On top of a servo motor, this shell leads four 4.6 mm power and earth wires from upright to forward and holds their connector, sealed against coolant. From the middle of its underside: it stands on a flat pad with a 60 x 38 mm opening centred 5.5 back, ringed by an O-ring on a 66 x 44 track, and is held by M4 x 25 screws at ±36 along and ±33.5 across, of which the pad and housing need 19 mm. The connector's knurled sleeve, 39.09 across and 13.7 long behind a 46 collar, points forward with its axis 26.5 up and its collar at 41.5; an O-ring of 1.78 cord seals it behind the collar, and its contact block, 30 across with a 3.8 rib on top, reaches 20 behind the collar. The phase wires rise 24 to 30 back and bend at 15 radius; 67 mm of height is free, and 1,000 are made a year.

The wires need a hollow that turns a corner. A gravity die casting in A356 gives it: the well forms from below and a slide forms the front, with 2° of draft on the walls. The mouth is cast solid and bored through to the well. The foot, the front, the bores of the mouth and the screw holes are machined.

The barrel is 50 mm across, so a 39 mm seat keeps 5.5 mm of wall. The sleeve is pressed in with 0.09 mm of interference, and a wider step at the mouth takes its O-ring. Behind it a 31 mm passage clears the contact block. A 4 mm notch at the top takes the block's rib, so the block cannot turn when a plug is screwed on.

The foot, 83 x 82 x 10 mm, covers the O-ring in the pad. The screw heads are sunk 4.2 mm and leave 5.8 mm beneath, so 19.2 mm of each screw reaches down. The top of the barrel is at 51.5 mm, within the height allowed.

The part in CadQuery (millimetres):

```python
"""Connector shell."""

import math
import cadquery as cq

LEAD = 0.6  # lead-in of bores and spigots
DRAFT = 2
TIGHT = 0.09
CLEARANCE = {2.5: 2.7, 3: 3.4, 4: 4.5, 5: 5.5, 6: 6.6, 8: 9, 10: 11}
COUNTERBORE = {4: 8, 5: 10, 6: 11}
GLAND_DEPTH = 1.4
GLAND_WIDTH = 2.5
FOOT_SIZE = (83, 82)
FOOT_THICK = 10
FOOT_SCREW = (36, 33.5)
FOOT_GRIP = 5.8
BARREL_D, BARREL_HEIGHT, BARREL_BACK, BARREL_EDGE = 50, 26.5, -40.8, 2.5
LABEL_FROM, LABEL_LENGTH, LABEL_HEIGHT = -37.5, 24, 33
WELL_AT = -5.5
WELL_SIZE = (60, 38)
WELL_R = 8
SHELL_WALL = 6.5
MOUTH_SEAT, MOUTH_SEAT_DEPTH, INSERT_PASSAGE, PASSAGE_LENGTH = 39, 14, 31, 24
MOUTH_RING_SEAT = MOUTH_SEAT + TIGHT + 2 * GLAND_DEPTH
INSERT_NOTCH = 4
INSERT_BACK = -20


def polar(radius, angle):
    return radius * math.cos(math.radians(angle)), radius * math.sin(math.radians(angle))


def corners_of(x, y):
    return [(x, y), (-x, y), (-x, -y), (x, -y)]


def lean(height, angle=DRAFT):
    return height * math.tan(math.radians(angle))


SHELL_FRONT = FOOT_SIZE[0] / 2
INSERT_RIB_AT = (0, INSERT_PASSAGE / 2)
MOUTH_PLACE = (SHELL_FRONT, 0, BARREL_HEIGHT)


def arch(radius, x):
    """The section of the barrel across X: round on top, with drafted sides down to the floor."""
    y, rise = polar(radius, DRAFT)
    foot = y + lean(BARREL_HEIGHT + rise)
    return (
        cq.Workplane("YZ", origin=(x, 0, 0))
        .moveTo(y, BARREL_HEIGHT + rise)
        .threePointArc((0, BARREL_HEIGHT + radius), (-y, BARREL_HEIGHT + rise))
        .lineTo(-foot, 0)
        .lineTo(foot, 0)
        .close()
    )


def shell_blank():
    """The connector's shell as cast, down to the floor and up to the front."""
    top = BARREL_HEIGHT + BARREL_D
    beyond = SHELL_FRONT + 5
    barrel_side = (
        cq.Workplane("XZ")
        .polyline([
            (BARREL_BACK + lean(-5 - FOOT_THICK), -5),
            (beyond, -5),
            (beyond, top),
            (BARREL_BACK + lean(top - FOOT_THICK), top),
        ])
        .close()
        .extrude(BARREL_D, both=True)
    )
    barrel = (
        arch(BARREL_D / 2, BARREL_BACK - 5)
        .extrude(SHELL_FRONT + 1 - (BARREL_BACK - 5))
        .intersect(barrel_side)
        .faces("<X")
        .edges("not <Z")
        .fillet(BARREL_EDGE)
    )

    well = (
        cq.Workplane("XY", origin=(WELL_AT, 0, 0))
        .placeSketch(cq.Sketch().rect(*WELL_SIZE).vertices().fillet(WELL_R))
        .extrude(top, taper=DRAFT)
        .intersect(arch(BARREL_D / 2 - SHELL_WALL, -FOOT_SIZE[0]).extrude(2 * FOOT_SIZE[0]))
    )

    foot = (
        cq.Workplane("XY", origin=(1, 0, 0))
        .placeSketch(cq.Sketch().rect(FOOT_SIZE[0] + 2, FOOT_SIZE[1]).vertices("<X").fillet(1))
        .extrude(FOOT_THICK, taper=DRAFT)
    )

    # the flats for the label
    label = (
        cq.Workplane("XY", origin=(LABEL_FROM + LABEL_LENGTH / 2, 0, FOOT_THICK))
        .rect(LABEL_LENGTH, BARREL_D + 2)
        .extrude(LABEL_HEIGHT - FOOT_THICK, taper=DRAFT)
    )

    front = cq.Workplane("YZ", origin=(SHELL_FRONT, 0, 0)).rect(200, 200).extrude(10)
    return foot.union(barrel).union(label).cut(front).cut(well)


mouth = (
    cq.Workplane("XZ", origin=MOUTH_PLACE)
    .polyline([
        (0, 0),
        (0, MOUTH_RING_SEAT / 2 + LEAD),
        (-LEAD, MOUTH_RING_SEAT / 2),
        (-GLAND_WIDTH, MOUTH_RING_SEAT / 2),
        (-GLAND_WIDTH, MOUTH_SEAT / 2),
        (-MOUTH_SEAT_DEPTH, MOUTH_SEAT / 2),
        (-MOUTH_SEAT_DEPTH, INSERT_PASSAGE / 2),
        (-PASSAGE_LENGTH, INSERT_PASSAGE / 2),
        (-PASSAGE_LENGTH, 0),
    ])
    .close()
    .revolve(360, (0, 0, 0), (1, 0, 0))
)

notch = (
    cq.Workplane("YZ", origin=MOUTH_PLACE)
    .center(*INSERT_RIB_AT)
    .circle(INSERT_NOTCH / 2)
    .extrude(-(1 - INSERT_BACK))
)

shell = shell_blank().cut(mouth).cut(notch)

screws = (
    cq.Workplane("XY", origin=(0, 0, FOOT_THICK))
    .pushPoints(corners_of(*FOOT_SCREW))
    .circle(CLEARANCE[4] / 2)
    .extrude(-FOOT_THICK)
    .pushPoints(corners_of(*FOOT_SCREW))
    .circle(COUNTERBORE[4] / 2)
    .extrude(-(FOOT_THICK - FOOT_GRIP))
)

result = shell.cut(screws)
```
